- Encloses the rear of an elbow drive's motor and the board with its two limit sliders.
- Datum: the metal block's end face, on the drive's mid-plane at the elbow axis. "Across" runs toward the motor, "along" away from the block.
- Block: M3 threads at −5 and 42.5 mm across, 1 mm below the mid-plane. Wires leave it at 0 across, 3.5 up.
- Motor: 22 mm diameter, 27 mm across, reaching 40 mm along.
- Board: 64.8 × 58.5 × 1.6 mm, notched round the motor, upper face 5.3 mm up. It carries slider bodies 9 mm wide and 6.5 high at 12.5 and 41.5 across, with 45 mm travel. Their levers stand 7.5 mm above the bodies.
- Angle scale: 58 × 10 × 2 mm, between the levers, with two 3 mm holes 52 mm apart. Its edges must stay free underneath for detent balls.
- Knobs: one glued on each lever, 10 mm long, with a tongue 2.1 mm wide that runs in the roof and takes the detent's sideways push.
- Stay: an 18 mm tube runs along over the cover at 0 across, its underside 15 mm up.
- A separate lid closes the far end, held by a 2.2 mm screw each side. Its lip, 16 mm wide, bears the middle of the roof from below.
- 100 a year, without moulds.

The levers stand up from the board, so the board can't be lifted into a closed roof. I make a box open at the far end, with two roof slots 2.4 mm wide that run out through that end. The board slides in on two 1.5 mm ledges, levers and all. It has 0.2 mm of play between floor and lid, so the sliders stay true to the scale. Sintering can stray by about 0.3 mm, more than this play and the 0.2 mm between sliders and roof, so each box is tried with its board, and the ledges or the board's end are filed where it binds. A box 0.3 mm too long would leave the board 0.5 mm along, so there tape on the lid's inner face takes up the excess.

The box is 68 mm long, 63 wide and 28 high, with 2 mm walls and a 3 mm floor that takes the block's screws. Three long corners have an 8 mm radius. The upper one beside the outer slider has only 3 mm, because a rounder corner would cut into the slider's body.

The scale sits on a plinth 1.7 mm high and 7.6 wide, which leaves its edges free. Two 2.7 mm pegs locate it for gluing.

Sintered PA12 makes slots, ledges and pegs in one piece without a mould.

The part in FreeCAD (millimetres):

```python
"""Motor cover. The origin is the brief's datum: X runs across, toward the motor, Y up, and Z along, away from the block. The board slides in on two ledges, its sliders to both sides of the motor and of the scale's plinth; the lid holds it home."""

import FreeCAD as App
import Part
from FreeCAD import Vector

CLEAR = {2.5: 2.9, 3: 3.4, 4: 4.5, 5: 5.5, 6: 6.6, 8: 9}
GLUE_GAP = 0.3  # on the size of a printed peg or pocket
MODULE = 1.5
TEETH = 24
WORM_PITCH_D = 18
CENTRES = (MODULE * TEETH + WORM_PITCH_D) / 2
ELBOW_CASE = ((-22, -34), (36, 49))
BAND_L = 29
BAND_X = ELBOW_CASE[1][0]
BAND_MOTOR_D, BAND_WIRE, BAND_WIRE_D = 23, (0, 3.5), 7
COVER_X, COVER_L, COVER_Y, COVER_H, COVER_R, COVER_WALL, COVER_END = BAND_X + BAND_L, 68, (-14, 49), 28, 8, 2, 3
COVER_FAR_R = 3
COVER_SCREWS = [(-5, -1), (42.5, -1)]
END_SCREW = (4, -2)
BOARD_LEDGE = 1.5
ELBOW_SLIDERS, ELBOW_SLIDER_X = (CENTRES - 14.5, CENTRES + 14.5), COVER_X + (COVER_END + COVER_L) / 2
LIMIT_NOTCH = 1.2
LIMIT_SCALE, LIMIT_PLINTH, SCALE_PEGS, SCALE_PEG_D = (58, 10, 2), 1.7, (-26, 26), 3
LIMIT_KNOB = (10, 12.3, 6.2)
KNOB_SLOT = 2.4
BOARD_T = 1.6
POT_H = 6.5
POT_GAP = 0.2
LONG_TRAVEL = 45
LIP_PLAY = 0.25

ELBOW_BOARD_Z = COVER_H / 2 - COVER_WALL - POT_GAP - POT_H  # the face that carries the sliders
COVER_MID = sum(COVER_Y) / 2


def cover_block(z, inset=0):
    """The cover's outline as a block of its length, from z up."""
    block = Part.makeBox(COVER_Y[1] - COVER_Y[0] - 2 * inset, COVER_H - 2 * inset, COVER_L,
                         Vector(COVER_Y[0] + inset, inset - COVER_H / 2, z))
    upright = [e for e in block.Edges if e.BoundBox.ZLength > COVER_L / 2]
    block = block.makeFillet(COVER_R - inset, [e for e in upright if e.CenterOfMass.x < COVER_MID or e.CenterOfMass.y < 0])
    upright = [e for e in block.Edges if e.BoundBox.ZLength > COVER_L / 2]
    far = max(upright, key=lambda e: e.CenterOfMass.x + e.CenterOfMass.y)
    return block.makeFillet(COVER_FAR_R - inset, [far])


middle = ELBOW_SLIDER_X - COVER_X
cover = cover_block(0).cut(cover_block(COVER_END, COVER_WALL))

added = []
for x in (COVER_Y[0] + COVER_WALL, COVER_Y[1] - COVER_WALL - BOARD_LEDGE):
    added.append(Part.makeBox(BOARD_LEDGE, BOARD_LEDGE, COVER_L, Vector(x, ELBOW_BOARD_Z - BOARD_T - BOARD_LEDGE, 0)))

plinth_w = LIMIT_SCALE[1] - 2 * LIMIT_NOTCH
added.append(Part.makeBox(plinth_w, LIMIT_PLINTH, LIMIT_SCALE[0],
                          Vector(CENTRES - plinth_w / 2, COVER_H / 2, middle - LIMIT_SCALE[0] / 2)))
for z in SCALE_PEGS:
    added.append(Part.makeCylinder((SCALE_PEG_D - GLUE_GAP) / 2, LIMIT_SCALE[2],
                                   Vector(CENTRES, COVER_H / 2 + LIMIT_PLINTH, middle + z), Vector(0, 1, 0)))
cover = cover.multiFuse(added).removeSplitter()

cuts = []
for x in ELBOW_SLIDERS:
    cuts.append(Part.makeBox(KNOB_SLOT, COVER_WALL + 1, COVER_L,
                             Vector(x - KNOB_SLOT / 2, COVER_H / 2 - COVER_WALL - 0.5,
                                    middle - (LONG_TRAVEL + LIMIT_KNOB[0]) / 2 - LIP_PLAY)))
for at, d in [((CENTRES, 0), BAND_MOTOR_D), (BAND_WIRE, BAND_WIRE_D), *[(at, CLEAR[3]) for at in COVER_SCREWS]]:
    cuts.append(Part.makeCylinder(d / 2, COVER_END, Vector(at[0], at[1], 0)))
cuts.append(Part.makeCylinder(CLEAR[2.5] / 2, COVER_Y[1] - COVER_Y[0] + 2,
                              Vector(COVER_Y[0] - 1, END_SCREW[1], COVER_L - END_SCREW[0]), Vector(1, 0, 0)))
for tool in cuts:
    cover = cover.cut(tool)

result = cover.removeSplitter()
Part.show(result)
```
